On our spray gun a threaded ring pulls the air cap onto its seat. The ring's lip, bored 30.3 mm, pulls on a flat snap ring that sits in the cap's 30 mm neck; I need the piece that goes between the two. It has to seal the neck against 4 bar of air, and let the cap turn by hand once the ring is eased.

From the snap ring's front face, the neck runs 2.4 mm forward to a shoulder, and the lip takes 1.24 mm of that. The snap ring is 33.6 mm across and has a 4 mm gap. The inside of the threaded ring is 35 mm across. Air pushes the cap forward with about 280 N. Thinner gets in during cleaning. 20,000 a year.

The piece has to slide, seal and stand thinner, and PTFE does all three. Between the 30.3 mm lip and the 33.6 mm snap ring it has about 160 mm2 of bearing face, so 280 N of air load makes 1.8 MPa, which PTFE can carry.

It is a plain ring, turned and parted from tube. The bore is 29.92 mm, 0.08 under the neck, so that it hugs the neck and closes the leak path along it. The outside is 34.5 mm, which covers the whole snap ring and clears the threaded ring by 0.25 mm all round.

At 0.8 mm thick it bridges the snap ring's gap and still leaves about 0.4 mm between lip and shoulder. The ring therefore always pulls on the washer and never bottoms on the cap.

CAD program (CadQuery, mm):

```python
"""Cap washer."""

import cadquery as cq

CAP_NECK = 30
WASHER_T = 0.8

# hugs the neck and seals the horn air
result = cq.Workplane("XY").circle(34.5 / 2).circle((CAP_NECK - 0.08) / 2).extrude(WASHER_T)
```
